Low on the front of a hotel robot, a contrasting panel frames a pair of ultrasonic eyes on the painted skirt. This is the one on the left, seen from the front. Take the floor and the robot's centre as datum.

- The skirt is a rounded square in plan, 253 mm to each side and 258 mm to the front. The panel is bonded to its outside.
- The eyes are 10 mm across and 26 mm apart, side by side. Their middle is 138 mm left, 232 mm forward and 116 mm up. They look 27 degrees outward and end 3 mm outside the skirt.
- Nothing may cover the eyes or stand in front of them.
- Free room: from 25 mm left of the middle round to 100 mm ahead of the centre on the flank, between 35 and 181 mm up. A camera window takes the corner within 55 mm of the middle and above 155 mm.
- Luggage and shoes hit it, and scratches must not show.
- 200 a year. The press takes 300 mm, and only small tools are affordable.

Paint would show every scratch at this height, so the colour has to go right through. I mould the panel in grey ABS. At about 260 mm round the skirt and 132 mm high it fits the press and needs only a small tool.

The back follows the skirt with 0.15 mm for adhesive. The panel is 4 mm thick, so its face stands about 1 mm beyond the eyes and takes the knocks for them. The 10.6 mm holes leave 0.3 mm round each eye.

The tool opens along the eyes, 27 degrees outward. The holes then need no slides, and neither end of the curved panel is undercut. All round, the edge slopes in a broad bevel, so a shoe or a case slides off it. The bevel stops at a land about 0.6 mm high, because a feather edge would not fill and would chip.

CAD program (FreeCAD, mm):

```python
"""Left sensor panel."""

import math
import FreeCAD as App
import Part
from FreeCAD import Vector

UP = Vector(0, 0, 1)
WALL = 3
BOND = 0.15
DRAFT = 0.035
SKIRT_Z, SKIRT_TOP, BASE_HALF, BASE_DEPTH = 35, 195, 253, 258
BASE_FULLNESS, TUCK_LOW, TUCK_HIGH = 2.55, 5, 3.5
PANEL_LINE = [(7.6, 58), (9.2, 87), (13.3, 122), (17.6, 142), (27, 156), (38.6, 167), (52, 176), (60.5, 175), (64, 150), (63.5, 100), (58, 66), (49, 49), (36, 44), (22, 43), (11.4, 43), (8.5, 48)]
PANEL_T, PANEL_PULL = 4, 27  # the mould opens along the ultrasonic eyes
SONAR_Z = 116
SONAR_PITCH = 26
SONAR_EYE = 10
SONAR_ANGLE = 32  # degrees from the middle


def round_axis(r, angle):
    """A point at an angle from the front, toward +x."""
    return Vector(r * math.sin(math.radians(angle)), -r * math.cos(math.radians(angle)), 0)


def ring(points):
    curve = Part.BSplineCurve()
    curve.interpolate(Points=points, PeriodicFlag=True, Parameters=[float(k) for k in range(len(points) + 1)])
    return curve


def lengths(points, n=6):
    """A ring in lengths of n steps."""
    whole = ring(points)
    edges = []
    for k in range(0, len(points), n):
        piece = whole.copy()
        piece.segment(k, k + n)
        edges.append(piece.toShape())
    return edges


def ruled(loops):
    """A ruled loft through loops of points, of which the first and the last are flat."""
    rings = [lengths(points) for points in loops]
    walls = [Part.makeRuledSurface(a, b) for low, high in zip(rings, rings[1:]) for a, b in zip(low, high)]
    skin = Part.makeCompound(walls + [Part.Face(Part.Wire(rings[0])), Part.Face(Part.Wire(rings[-1]))])
    skin.sewShape()
    return Part.Solid(skin.Shells[0])


def plan(u, half, depth, fullness):
    """Half a rounded square that leans in from the seam by the draft; u runs from 0 at +x to pi at -x."""
    c, s = math.cos(u), math.sin(u)
    r = (abs(c) ** fullness + abs(s) ** fullness) ** (-1 / fullness)
    return (half - DRAFT * depth * r * s) * r * c, depth * r * s


def base(u, v):
    """The skin of the base's front half, tucked in at both edges."""
    tuck = TUCK_LOW * (1 - v) ** 4 + TUCK_HIGH * v**6
    x, depth = plan(u, BASE_HALF - tuck, BASE_DEPTH - tuck, BASE_FULLNESS)
    return Vector(x, -depth, SKIRT_Z + (SKIRT_TOP - SKIRT_Z) * v)


def under(inset, u, v):
    """The point that lies inset under the skin."""
    h = 1e-4
    normal = (base(u, v + h) - base(u, v - h)).cross(base(u + h, v) - base(u - h, v))
    normal.normalize()
    return base(u, v) - normal * inset


def body(inset):
    """All within inset under the front half of the skin; it runs on past the seam and the trimmed edges."""
    past = 15 + inset / 2
    levels = [k / 10 for k in range(-1, 12)]
    levels[0] -= inset / 500
    levels[-1] += inset / 500
    sections = []
    for v in levels:
        points = [under(inset, math.pi * k / 40, v) for k in range(41)]
        first, second = points[0], points[1]
        z = first.z + (first.z - second.z) * past / abs(first.y - second.y)
        x = first.x + DRAFT * past
        points = [Vector(x, past, z)] + points + [Vector(-x, past, z)]
        if v in (levels[0], levels[-1]):
            points = [Vector(p.x, p.y, first.z) for p in points]
        curve = Part.BSplineCurve()
        curve.interpolate(Points=points, Parameters=[float(k) for k in range(len(points))])
        sections.append(Part.Wire([curve.toShape(), Part.makeLine(points[-1], points[0])]))
    return Part.makeLoft(sections, True, False, False, 8)


def sonar_place(angle):
    """On the skirt's inner face."""
    p = under(WALL + BOND, math.radians(90 - angle), (SONAR_Z - SKIRT_Z) / (SKIRT_TOP - SKIRT_Z))
    return Vector(p.x, p.y, SONAR_Z)


def make_right_sensor_panel():
    line = Part.BSplineCurve()
    line.interpolate(Points=[Vector(math.radians(a) * BASE_DEPTH, z, 0) for a, z in PANEL_LINE], PeriodicFlag=True)
    edge = line.toShape()
    middle, way = edge.optimalBoundingBox(True, True).Center, round_axis(1, PANEL_PULL)
    flat = [edge.valueAt(edge.getParameterByLength(edge.Length * k / 48)) - middle for k in range(48)]
    loops = []
    for along, high, inset in ((1.025, 1.045, 0.6), (0.88, 0.79, -PANEL_T - 1.2)):
        loops.append([under(inset, math.pi / 2 - (middle.x + p.x * along) / BASE_DEPTH, (middle.y + p.y * high - SKIRT_Z) / (SKIRT_TOP - SKIRT_Z)) for p in flat])
    ends = [[p + way * (far - p.dot(way)) for p in points] for points, far in zip(loops, (170, 300))]
    part = ruled([ends[0], *loops, ends[1]])
    part = part.common(body(-PANEL_T - BOND))
    part = part.cut(body(-BOND))
    land = [a + (b - a) * 0.24 for a, b in zip(*loops)]
    outline = Part.Wire(lengths([p + way * (160 - p.dot(way)) for p in land[1:] + land[:1]]))
    part = part.common(Part.Face(outline).extrude(way * 150))
    middle_eye, across = sonar_place(SONAR_ANGLE), UP.cross(way)
    for x in (-SONAR_PITCH / 2, SONAR_PITCH / 2):
        part = part.cut(Part.makeCylinder((SONAR_EYE + 0.6) / 2, 12, middle_eye + across * x, way))
    return part


piece = make_right_sensor_panel()

result = piece.mirror(Vector(0, 0, 0), Vector(1, 0, 0))
Part.show(result)
```
